At the front of a rubber-tracked mower an idler wheel keeps the track tight. This part holds that wheel on a sliding arm. The datum is the wheel's axle.

- Wheel: 105 mm across. Its axle unit is 67.4 mm long and takes an M10 screw at each end.
- Arm: 30 mm square steel tube, level, pointing to the rear, with its centre line 41.5 mm below the axle. Its front end can be cut to suit.
- Track: one run leaves the wheel almost level at the top, the other slopes down to the rear at 40°. Guide horns on its inside reach to 34 mm from the axle, measured square to each run.
- Load: 3 kN on the axle, to the rear and 20° downward, when the machine reverses hard.
- Mud and stones get in. 800 needed yearly.

The load runs midway between the two track runs, so the fork should point that way too. I tilt it 25° down to the rear. That lines it up with the force to within 5° and brings its back down to the arm.

It is one U of 6 mm S235, laser-cut and folded, 80 mm wide outside. The 68 mm inside leaves 0.3 mm a side for the axle unit, and the screws pull the cheeks in. The back's inner face lies 62 mm from the axle, 9.5 mm clear of the tread.

The back is 62 mm high. The mitred arm covers 33 mm of it, so at least 10 mm is left above and below for the weld. Its lower edge still clears the horns by about 10 mm.

Each cheek has a window. Beside it two strips of about 9 mm remain, which carry 1,500 / 111 mm² = 14 MPa in direct compression. The eyes have a 20 mm radius round 11 mm holes.

The back sets the sheet's thickness. Each cheek pushes on it 22 mm outside the arm's side, which bends it with 1,500 × 22 / (62 × 6² / 6) = 89 MPa. Measured along the back, the force also passes 21 mm above the arm's centre and twists it, with 3 × 1,500 × 21 / (62 × 6²) = 42 MPa in shear. Together that is √(89² + 3 × 42²) = 115 MPa, about half of the 235 MPa at which S235 yields. A back of 4 mm would reach about 250 MPa and stay bent.

CAD program (CadQuery, mm):

```python
"""Idler fork, drawn before its 25° tilt. Origin on the axle; the web, its back, lies toward +x."""

import math
import cadquery as cq

PLATE = 6  # 4 mm would yield in the back
CLEAR = {3: 3.4, 4: 4.5, 5: 5.5, 6: 6.6, 8: 9, 10: 11}  # clearance holes
FORK_W = 80
FORK_REACH = 68


def polar(r, degrees):
    return r * math.cos(math.radians(degrees)), r * math.sin(math.radians(degrees))


top, bottom, neck = 20, -42, FORK_REACH - 14

# The lower edge runs from the neck tangent to the round end about the axle
tangent = math.degrees(math.atan2(bottom, neck) - math.acos(top / math.hypot(neck, bottom)))

# Side outline over the full width, with the outside of the bends
fork = (
    cq.Workplane("XZ")
    .moveTo(0, top)
    .threePointArc((-top, 0), polar(top, tangent))
    .lineTo(neck, bottom)
    .lineTo(FORK_REACH, bottom)
    .lineTo(FORK_REACH, top)
    .close()
    .extrude(FORK_W / 2, both=True)
    .edges("|Z and >X")
    .fillet(2 * PLATE)
)

# Space between the arms; the inside bend radius is one thickness
inside = (
    cq.Workplane("XY")
    .box(30 + FORK_REACH - PLATE, FORK_W - 2 * PLATE, 100, centered=(False, True, True))
    .translate((-30, 0, 0))
    .edges("|Z and >X")
    .fillet(PLATE)
)

# Windows in the arms
window = (
    cq.Workplane("XZ")
    .polyline([(18, -18), (46, -28), (46, 11), (18, 11)])
    .close()
    .extrude(FORK_W, both=True)
    .edges("|Y")
    .fillet(6)
)

axle = cq.Workplane("XZ").circle(CLEAR[10] / 2).extrude(FORK_W, both=True)

result = fork.cut(inside).cut(window).cut(axle)
```
